- Carries two servos of a robot's arm, one for roll and one for yaw. Datum: middle of the roll servo on its axis, which runs front to back; mm.
- Both cases: 24.7 wide, 32 along the axis, tail 35.1 from the axis. On the horn's face and on the opposite one, a ridge 13.4 wide and 1.2 high ends 31 from the axis. They take 2 mm screws in pairs 20.5 apart, 29 from the axis on the horn's side and 32.75 on the other.
- Roll servo: tail down, horn to the front. The shoulder's fork is screwed to its horn and to the idler disc opposite, and reaches 11.5 from the axis toward this part at any roll.
- Yaw servo: vertical axis through the datum, middle 66 down, tail to the rear, horn down. Its leads leave upward.
- The upper arm turns ±90 degrees about the yaw axis and then reaches 16.2 behind it; 88 below the datum it has a wide plate that passes underneath.
- The arm's cable runs down this part's back and the column's outer side, under 2.5 mm cable ties.
- Each servo stalls at 2.9 N m. Lab use.
- Two a robot, left and right: 300 a year.

The upper arm needs the space round the yaw servo, so I can only hold that servo by the end of its tail. A pocket for the roll servo therefore turns a corner into a column behind the arm. The column begins 22.5 mm behind the axis, 6.3 mm clear of the turned arm, and grips the last 12.6 mm of the tail. It ends 87 mm down, 1 mm above the passing plate.

In PETG the corner is the risk, since a print splits between its layers. Printed on its side, the piece has layers that run round the corner without a break.

Ribs leave 24.9 mm for the 24.7 mm cases. They touch only 8.9 mm of the yaw servo's straight flanks and so let it turn 1.3 degrees, while the screws in their 2.3 mm holes stop it at 0.8: the screws take its torque first. At stall that is 139 N each if only two of the four bear, or 37 MPa on the 1.9 mm of plastic under their heads; PETG yields near 45. On the roll servo, ribs and screws both stop the case near 0.8 degrees. A tunnel 12.4 mm wide lets the yaw servo's leads out. The piece is symmetrical and serves either arm.

The part in build123d (millimetres):

```python
"""Shoulder cradle. Holds the roll servo upright and, in the column behind the arm, the yaw servo."""

from build123d import *

SERVO_TAIL = 35.1
SERVO_W = 24.7
SERVO_T = 32
SERVO_R = 2.5
RIDGE_W, RIDGE_H, RIDGE_END = 13.4, 1.2, 31
CASE_HOLE_PITCH = 20.5
TAIL_HOLE = {1: 29, -1: 32.75}  # from the axis, on the horn's and the idler's side
M2_CLEAR = 2.3
M2_HEAD_BORE = 4.4
CASE_GRIP = 2
LEAD_IN = 0.6
MOUTH, POCKET_END, POCKET_PLAY, FACE_PLAY = 17.6, 35.5, 0.2, 0.1
POCKET_HALF_W, POCKET_HALF_T = SERVO_W / 2 + POCKET_PLAY, SERVO_T / 2 + FACE_PLAY
GRIP_RIB_W, GRIP_RIB_AT, GRIP_RIB_PLAY = 4, 6, 0.1  # the play is at each of the case's flanks; where the ribs are short, the screws still meet the torque first
SLEEVE_HALF = 20.4  # over the walls that the case screws pass
LEAD_WAY_W = 12.4
ARM_LEAD_WAY_H = 13
TIE_W = 2.5
TIE_T = 0.9
TIE_HALF = 3.2
TIE_BRIDGE = 1.8
TIE_DEPTH = 3.1
TIE_PLAY = 0.25
YAW_DROP = 66
CRADLE_HALF, COLUMN_FRONT, COLUMN_SLOPE_END, COLUMN_FOOT = 18, 22.5, 44, 21
X, Y, Z = Vector(1, 0, 0), Vector(0, 1, 0), Vector(0, 0, 1)
CUT = Mode.SUBTRACT


def seat(origin, nose, horn):
    """A frame with its x along nose and its z along horn: where a servo or a cable tie lies."""
    return Location(Plane(origin, x_dir=nose, z_dir=horn))


ARM_ROLL_SEAT, ARM_YAW_SEAT = seat((0, 0, 0), Z, -Y), seat((0, 0, -YAW_DROP), -Y, -Z)


def on_slope(start, end, distance, outward):
    """A frame on a slanted face, that far from start: x runs toward end, z leaves the face on the side outward."""
    way = (Vector(end) - Vector(start)).normalized()
    return seat(Vector(start) + way * distance, way, outward - way * outward.dot(way))


CRADLE_TIE = on_slope((0, SLEEVE_HALF, -MOUTH), (0, POCKET_END, -COLUMN_SLOPE_END), 11, Y)
COLUMN_TIES = {s: seat((s * CRADLE_HALF, (COLUMN_FRONT + POCKET_END) / 2, -YAW_DROP - 6), -Z, X * s) for s in (1, -1)}


def outline(*corners):
    """A sketch through corners (u, v), or (u, v, radius) where one is rounded."""
    with BuildSketch() as sketch:
        Polygon(*[c[:2] for c in corners], align=None)
        for u, v, *radius in corners:
            if radius:
                fillet(sketch.vertices().sort_by_distance((u, v, 0))[0], radius[0])
    return sketch.sketch


def both_sides(*corners):
    """These corners, and their mirror images in u on the way back."""
    return [*corners, *[(-c[0], *c[1:]) for c in reversed(corners)]]


def oblong(u0, u1, v0, v1, *radius):
    return outline((u0, v0, *radius), (u1, v0, *radius), (u1, v1, *radius), (u0, v1, *radius))


def discs(d, *spots):
    with BuildSketch() as sketch:
        with Locations(*(spots or [(0, 0)])):
            Circle(d / 2)
    return sketch.sketch


def slots(length, width, spots, angle=0):
    with BuildSketch() as sketch:
        with Locations(*spots):
            SlotOverall(length, width, rotation=angle)
    return sketch.sketch


def prism(axis, sketch, start, end, mode=Mode.ADD, at=Location()):
    """Extrudes a sketch along an axis of the frame at. Along x it is drawn in (y, z), along y in (x, z), along z in (x, y)."""
    plane, way = {"x": (Plane.YZ, X), "y": (Plane.XZ, Y), "z": (Plane.XY, Z)}[axis]
    extrude(at * Pos(way * start) * plane.location * sketch, amount=end - start, dir=toward(at, way), mode=mode)


def toward(frame, way):
    """A direction of that frame, in the frame round it."""
    return (frame * Pos(way)).position - frame.position


def tie_slots(*seats, depth=TIE_DEPTH):
    """Two slits with a tunnel between them, which a cable tie is threaded through"""
    inner, outer = TIE_HALF - 0.1, TIE_HALF + TIE_T + TIE_PLAY
    for at in seats:
        prism("x", outline(*both_sides((outer, -depth), (outer, 0), (inner, 0), (inner, -TIE_BRIDGE))), -TIE_W / 2 - TIE_PLAY, TIE_W / 2 + TIE_PLAY, CUT, at)


def servo_pocket(at, mouth=MOUTH, end=POCKET_END + 0.5, reach=(10, 10), lead_way=0, open_end=True):
    """The sleeve for a servo's tail, with a lead-in, ribs that guide its flanks, grooves whose ends stop the case's ridges, and holes for its screws.
    reach: how far the counterbores run on the horn's and the idler's side; 0 for no screws there.
    lead_way: the height of a tunnel for the leads. open_end: the sleeve ends with the tail."""
    section = lambda more: oblong(-POCKET_HALF_W - more, POCKET_HALF_W + more, -POCKET_HALF_T - more, POCKET_HALF_T + more)
    prism("x", section(0), -end, -mouth, CUT, at)
    loft([at * Plane.YZ.offset(-mouth - depth).location * section(LEAD_IN - depth) for depth in (0, LEAD_IN)], ruled=True, mode=CUT)
    for way in (1, -1):
        flank, wall, tail = way * (SERVO_W / 2 + GRIP_RIB_PLAY), way * POCKET_HALF_W, -SERVO_TAIL + SERVO_R / 2
        rib = outline((tail, wall), (tail, flank), (-mouth - 2 * LEAD_IN, flank), (-mouth - LEAD_IN, wall))
        for z in (GRIP_RIB_AT, -GRIP_RIB_AT):
            prism("z", rib, z - GRIP_RIB_W / 2, z + GRIP_RIB_W / 2, at=at)
    groove_w, groove_t = RIDGE_W / 2 + POCKET_PLAY, SERVO_T / 2 + RIDGE_H + POCKET_PLAY
    prism("x", oblong(-groove_w, groove_w, -groove_t, groove_t), -RIDGE_END, -mouth, CUT, at)
    if lead_way:
        prism("x", oblong(-LEAD_WAY_W / 2, LEAD_WAY_W / 2, -SERVO_T / 2 - lead_way, 0), -end, -MOUTH, CUT, at)
    for side, length in zip((1, -1), reach):
        if length:
            spots = [(-TAIL_HOLE[side], way * CASE_HOLE_PITCH / 2) for way in (1, -1)]
            floor = SERVO_T / 2 + CASE_GRIP
            run_out = POCKET_END - TAIL_HOLE[-1]  # the counterbores next to the tail open to its end
            heads = discs(M2_HEAD_BORE, *spots) if side > 0 or not open_end else slots(M2_HEAD_BORE + run_out, M2_HEAD_BORE, [(x - run_out / 2, y) for x, y in spots])
            prism("z", discs(M2_CLEAR, *spots), 0, side * floor, CUT, at)
            prism("z", heads, side * floor, side * (floor + length), CUT, at)


bottom = -YAW_DROP - COLUMN_FOOT
with BuildPart() as part:
    prism("x", outline((-SLEEVE_HALF, -MOUTH), (-SLEEVE_HALF, -POCKET_END), (COLUMN_FRONT, -POCKET_END, 2), (COLUMN_FRONT, bottom),
                       (POCKET_END, bottom), (POCKET_END, -COLUMN_SLOPE_END), (SLEEVE_HALF, -MOUTH)), -CRADLE_HALF, CRADLE_HALF)
    servo_pocket(ARM_ROLL_SEAT, reach=(5, 18), open_end=False)
    servo_pocket(ARM_YAW_SEAT, mouth=COLUMN_FRONT, reach=(5, 25), lead_way=ARM_LEAD_WAY_H)
    tie_slots(CRADLE_TIE, *COLUMN_TIES.values())

result = part.part
```
